A telescopic lift column slides on round plastic pads, and each pad needs a means of setting it to zero play and taking up wear. The pad is 18.7 mm across and 3.2 mm thick, with a recess in its back of 11.9 mm diameter and 1.5 mm depth and a 7.5 mm hole through the middle. It sits in a hole through an aluminium wall 6 or 7 mm thick, which may be threaded up to 20 mm. The gap to the next section is 1.5 mm, so the pad's back lies 1.7 mm below the wall's face. Half of the adjusters are reached from behind; the others only through the pad's hole. In the 7 mm walls nothing may stand out at the back. Each pad presses with up to 2,500 N. The yearly need is 4,800.

A fine screw in the wall gives both the setting and the support. M20 × 1 is the largest thread allowed, and the pad still passes through its 19 mm core. One turn moves the pad 1 mm, so 36° sets a tenth. At zero play nothing clamps the screw, so its thread is set with medium thread locker, which the key can still break loose to take up wear.

The screw is 4.5 mm long. In a 7 mm wall that leaves 0.8 mm behind it. With about 3.5 mm of full thread, 2,500 N gives roughly 24 MPa of shear.

A 12 mm dog, 1.4 mm high, presses into the pad's recess and keeps the two together until the next section closes over them. The 6.1 mm hexagon goes right through, so one 6 mm key works from either end, including through the pad's 7.5 mm hole.

At 4,800 a year it is turned, threaded and parted off from free-cutting bar. The hexagon is broached, and the steel is zinc plated.

The model, in CadQuery:

```python
"""Pad adjuster. A hollow screw, M20 x 1, that a key turns from either end; z = 0 bears on the pad."""

import cadquery as cq

ADJUSTER = 20
ADJUSTER_KEY = 6
ADJUSTER_L = 4.5
DOG_D = 12
DOG_L = 1.4


def hexagon(across):
    return cq.Workplane("XY", origin=(0, 0, -ADJUSTER_L)).polygon(6, 2 * across / 3 ** 0.5)


adjuster = (
    cq.Workplane("XY", origin=(0, 0, -ADJUSTER_L))
    .circle(ADJUSTER / 2)
    .extrude(ADJUSTER_L)
    .edges("%CIRCLE")
    .chamfer(0.5)
    .faces(">Z")
    .workplane()
    .circle(DOG_D / 2)
    .extrude(DOG_L)
    .faces(">Z")
    .edges()
    .chamfer(0.2)
    .cut(hexagon(ADJUSTER_KEY + 0.1).extrude(ADJUSTER_L + DOG_L))
)

result = adjuster
```
